The lid closes a chain case on a swinging arm, and carries a small mast for cable and air. The datum is the main axis; x points at the second axis, 292.1 mm away.

- Below, a chain runs round both axes, reaching 47 mm from each.
- It rests on six posts with M5 threads, 8 mm across flats, at (−54, ±54), (0, ±58) and (333, ±41). A 2 mm skirt will follow its edge and must enclose them.
- A 30 mm shaft turns on the main axis, its end 2 mm below the lid.
- A plastic bush for a fixed tube enters there from below: 18 mm across, with a flange 24 × 1 mm.
- The mast's foot is 50 mm across, with three M5 threads on a 37 mm circle, turned 23° from x.
- Mast and box weigh about 3 kg, up to 240 mm off the axis.
- 40 a year; painted.

The mast's moment is about 3 × 9.81 × 0.24 = 7 N·m, so this lid is a bracket as much as a cover. I use 4 mm S355, laser-cut; the skirt can be welded to it.

The outline is two arcs, R90 on the main axis and R66 on the second, joined by tangents. They are set by the posts: inside a 2 mm skirt the outermost corners still have over 1 mm at the small end and more at the large one.

The mast's three screws come from below, close round the turning shaft: their heads reach over its edge, where there are only 2 mm. A cap head would strike it and a button head would clear it by less than 1 mm, so they are countersunk. The 4 mm plate takes that 2.85 mm sink with metal to spare. The six case screws are countersunk from above.

The 18 mm bore holds the bush, whose flange leaves 1 mm to the shaft. The upper edge is rounded to 2 mm.

The model, in FreeCAD:

```python
"""Case lid."""

import math
import FreeCAD as App
import Part
from FreeCAD import Vector

CLEAR = {3: 3.4, 4: 4.5, 5: 5.5, 6: 6.6, 8: 9, 10: 11, 12: 13.5, 16: 17.5}
UP, DOWN = Vector(0, 0, 1), Vector(0, 0, -1)


def polar(r, angle):
    return r * math.cos(math.radians(angle)), r * math.sin(math.radians(angle))


def circle(d, count, start=0):
    return [polar(d / 2, start + 360 * k / count) for k in range(count)]


LINER_D = 16
CHAIN_PITCH = 12.7
SHORT = 23 * CHAIN_PITCH
CASE_R = 90
CASE_END_R = 66
LID_T = 4
LID_EDGE = 2
LID_BUSH = (LINER_D, 18, 6)
HUB_TAPS, ELBOW_TAPS = [(-54, -54), (-54, 54), (0, -58), (0, 58)], [(41, -41), (41, 41)]
CASE_POSTS = HUB_TAPS + [(SHORT + x, y) for x, y in ELBOW_TAPS]
BOSS_SCREWS = circle(37, 3)
CONDUIT_TURN = 23


def sink(point, into, mouth_r, r, lead, depth):
    """Tools for a round recess: a cone from the mouth down to the bore, then the bore."""
    return [
        Part.makeCone(mouth_r, r, lead, point, into),
        Part.makeCylinder(r, depth - lead, point + into * lead, into),
    ]


def bored(point, into, d, depth, lead):
    """A fitted seat with its lead-in."""
    return sink(point, into, d / 2 + lead, d / 2, lead, depth)


def countersunk(point, into, m, depth):
    return sink(point, into, 1.12 * m, CLEAR[m] / 2, 1.12 * m - CLEAR[m] / 2, depth)


def case_outline():
    """The chain case in plan: two arcs and their tangents."""
    big, small = CASE_R, CASE_END_R
    x, y = polar(1, math.degrees(math.acos((CASE_R - CASE_END_R) / SHORT)))
    big_top, big_bottom = Vector(big * x, big * y, 0), Vector(big * x, -big * y, 0)
    small_top = Vector(SHORT + small * x, small * y, 0)
    small_bottom = Vector(SHORT + small * x, -small * y, 0)
    return Part.Face(Part.Wire([
        Part.Arc(big_top, Vector(-big, 0, 0), big_bottom).toShape(),
        Part.LineSegment(big_bottom, small_bottom).toShape(),
        Part.Arc(small_bottom, Vector(SHORT + small, 0, 0), small_top).toShape(),
        Part.LineSegment(small_top, big_top).toShape(),
    ]))


lid = case_outline().extrude(Vector(0, 0, LID_T))
lid = lid.makeFillet(LID_EDGE, [e for e in lid.Edges if e.CenterOfMass.z > LID_T - 0.01])

tools = bored(Vector(0, 0, 0), UP, LID_BUSH[1], LID_T, 0.3)
for x, y in CASE_POSTS:
    tools += countersunk(Vector(x, y, LID_T), DOWN, 5, LID_T)
for x, y in BOSS_SCREWS:
    for tool in countersunk(Vector(x, y, 0), UP, 5, LID_T):
        tools.append(tool.rotated(Vector(0, 0, 0), Vector(0, 0, 1), CONDUIT_TURN))

result = lid.cut(tools)
Part.show(result)
```
